This pin is the hinge between a delivery robot's base and one of its wheel arms.

1. It passes a fork with two 4 mm walls, 30.6 mm apart inside and 38.6 over the outside, each with a 10 mm hole.
2. Between them it carries a 28 mm wide arm on two polymer bushes of 10.04 mm bore, 9 long, one in each side of the arm.
3. The arm rocks 9° in all, slowly, many times a day.
4. The pivot carries 350 N. The wheel stands outboard, which adds a tilting moment of 16 N·m; sills may double both.
5. A fitter must be able to draw the pin out sideways, without a press.
6. Mopped floors keep it damp. We need 3,000 a year.

Damp floors and a plain round shape point to stainless 303, turned from bar. The shank is 9.96 mm, so it slides through the fork by hand and runs free in the bushes.

The tilting moment matters more than the weight. Across fork walls 34.6 mm apart it gives 462 N, plus half of 350 N, so 637 N acts 7.8 mm from the nearer bush's middle. That is 5 N·m on a 97 mm³ section, about 51 MPa, or 103 when a sill doubles it. Solid bar takes that.

A 14 mm head, 2 thick, stops one end. At the other, a groove of 8 mm diameter and 1.1 wide takes a standard spring clip, so the pin comes out with pliers. The groove starts 39.1 mm from the head, half a millimetre more than the fork, so the clip never has to be forced. A 0.8 mm chamfer leads the pin through the bushes.

The model, in build123d:

```python
"""Pivot pin."""

from build123d import *

end_chamfer = 0.8
arm_w = 28
pin_d = 10
bush_flange = 1
fork_t = 4
fork_inside = arm_w + 2 * bush_flange + 0.6
fork_w = fork_inside + 2 * fork_t
STANDING = (Align.CENTER, Align.CENTER, Align.MIN)
HANGING = (Align.CENTER, Align.CENTER, Align.MAX)
pin_play, pin_head, pin_groove, pin_tail = 0.04, (14, 2), (8, 1.1), 2.5
pin_grip = fork_w + 0.5
pin_l = pin_grip + pin_groove[1] + pin_tail


def clip_groove(z):
    """For a DIN 6799 8 clip."""
    return ring(pin_d, pin_groove[0], z, z + pin_groove[1])


def ring(outside, bore, z0, z1):
    with BuildPart() as p:
        with BuildSketch(Plane.XY.offset(z0)):
            Circle(outside / 2)
            if bore:
                Circle(bore / 2, mode=Mode.SUBTRACT)
        extrude(amount=z1 - z0)
    return p.part


with BuildPart() as p:
    Cylinder(pin_head[0] / 2, pin_head[1], align=HANGING)
    Cylinder((pin_d - pin_play) / 2, pin_l, align=STANDING)
    chamfer(p.edges().filter_by(GeomType.CIRCLE).sort_by(Axis.Z)[-1], end_chamfer)
    add(clip_groove(pin_grip), mode=Mode.SUBTRACT)

result = p.part
```
